Holds the output shaft of a track drive in the wall of a sealed washing robot.

- Datum: the gearbox's face, measured outward along the shaft.
- Gearbox: spigot 42 mm across and 3 mm high; four M5 threads on a 60 mm circle, at 45 degrees. Their screws come from outside, through the wall.
- Wall: inner face at 45.24, 4.76 thick, bored 46. It also has two 5.5 mm holes on a 58 mm circle, at 0 and 180 degrees, so that this unit can be fixed before the gearbox.
- Shaft: bearings 20 x 42 x 12 at 3.3 to 15.3 and 34 to 46. Beyond them it runs 25 mm across, for a 25 x 35 x 7 seal.
- The track wheel's guide disc turns at 62.5.
- Load: 600 N across the shaft at 105, which the gearbox must not feel.
- Water and grit outside; none may enter. All six screws through the wall have bonded seals under their heads.
- 600 a year.

600 N at 105 mm puts 600 x 95.7 / 30.7 = 1.9 kN on the outer bearing. Both bearings must also line up with the gearbox. All that calls for one rigid piece with its seats on one axis, so I turn it from 6061-T6 and bore bearing and seal seats in one chucking.

A single 42 mm bore runs from the gearbox's face to 46 mm. It takes the spigot and both bearings, so the gearbox centres itself on the shaft. The bore then steps to 35 mm for the seal, and to 26 mm round the shaft. The first step stops the outer bearing.

Outside, a 68.5 mm body butts against the wall, and a 45.8 mm pilot enters its bore and ends at 57 mm, clear of the guide disc. An O-ring groove, 43.6 mm across and 2 mm wide, lies past the bearing, where 4.3 mm of metal remains under it.

Four 5.5 mm holes pass the gearbox screws. Two M5 threads hold the housing meanwhile.

CAD program (FreeCAD, mm):

```python
"""Drive housing."""

import math
import FreeCAD as App
import Part
from FreeCAD import Vector

Z = Vector(0, 0, 1)
EDGE = 0.5  # lead-in chamfer of turned pieces
PITCH = {3: 0.5, 4: 0.7, 5: 0.8, 6: 1, 8: 1.25, 16: 1.5}
CLEAR = {3: 3.4, 4: 4.5, 5: 5.5, 6: 6.6, 8: 9}
PLATE = 4.76
B6004 = (20, 42, 12)
TUB_X = 162
TUB_IN = TUB_X - PLATE
GEAR_FACE = 112
SPIGOT_H = 3
GEAR_PCD = 60
HOUSING_D, PILOT_D, PILOT_OUT, CARTRIDGE_PCD, SEAL_D, SEAL_W = 68.5, 46, 169, 58, 35, 7
SLEEVE_D = 25
BEARINGS_X = (GEAR_FACE + SPIGOT_H + 0.3, 146)


def polar(r, degrees):
    return r * math.cos(math.radians(degrees)), r * math.sin(math.radians(degrees))


def ring_of(pcd, count, start=0):
    return [polar(pcd / 2, start + k * 360 / count) for k in range(count)]


def turned(points):
    """A solid turned about Z from a closed outline of (radius, z) points."""
    wire = Part.makePolygon([Vector(r, 0, z) for r, z in points + points[:1]])
    return Part.Face(wire).revolve(Vector(0, 0, 0), Z, 360)


def contour(start, steps, inside=False, edge=EDGE):
    """Radius and z along a turned skin; steps: (diameter, z at which it ends). Each outer corner is chamfered."""
    points, way = [], 1 if inside else -1
    for k, (d, end) in enumerate(steps):
        first, last = (not 0 <= n < len(steps) or way * (steps[n][0] - d) > 2 * edge for n in (k - 1, k + 1))
        points += [(d / 2 + way * edge, start), (d / 2, start + edge)] if first else [(d / 2, start)]
        points += [(d / 2, end - edge), (d / 2 + way * edge, end)] if last else [(d / 2, end)]
        start = end
    return points


def band(bore, outside, z0, z1):
    return turned([(bore / 2, z0), (outside / 2, z0), (outside / 2, z1), (bore / 2, z1)])


def hole(place, along, d, depth, tap=None, tap_depth=0):
    """The solid that a drilled or tapped hole takes away."""
    r = d / 2
    wall = [(r, 0), (r, depth)]
    if tap:
        wall = [(tap / 2, 0), (tap / 2, tap_depth), (r, tap_depth), (r, depth)]
    tool = turned([(0, 0), *wall, (0, depth + 0.6 * r)])
    tool.Placement = App.Placement(Vector(*place), App.Rotation(Z, along))
    return tool


def tapped(place, along, size, depth):
    return hole(place, along, round(size - PITCH[size], 1), depth + 3 * PITCH[size], tap=size, tap_depth=depth)


HOUSING_OUTSIDE = contour(0, [(HOUSING_D, TUB_IN - GEAR_FACE), (PILOT_D - 0.2, PILOT_OUT - GEAR_FACE)])
SEAL_X = BEARINGS_X[1] + B6004[2]
HOUSING_INSIDE = contour(0, [(B6004[1], SEAL_X - GEAR_FACE), (SEAL_D, SEAL_X + SEAL_W + 1 - GEAR_FACE), (SLEEVE_D + 1, PILOT_OUT - GEAR_FACE)], inside=True)
HOUSING_GROOVE = (43.6, TUB_IN + 1.4 - GEAR_FACE, 2)  # diameter, from, width: O-ring 43 x 1.5
HOUSING_HOLES = [hole((*p, 0), Z, CLEAR[5], TUB_IN - GEAR_FACE + 1) for p in ring_of(GEAR_PCD, 4, 45)]
HOUSING_HOLES += [tapped((*p, TUB_IN - GEAR_FACE), Vector(0, 0, -1), 5, 12) for p in ring_of(CARTRIDGE_PCD, 2)]

d, z, width = HOUSING_GROOVE
housing = turned(HOUSING_OUTSIDE + HOUSING_INSIDE[::-1])
housing = housing.cut(band(d, PILOT_D + 1, z, z + width))
for tool in HOUSING_HOLES:
    housing = housing.cut(tool)

result = housing
Part.show(result)
```
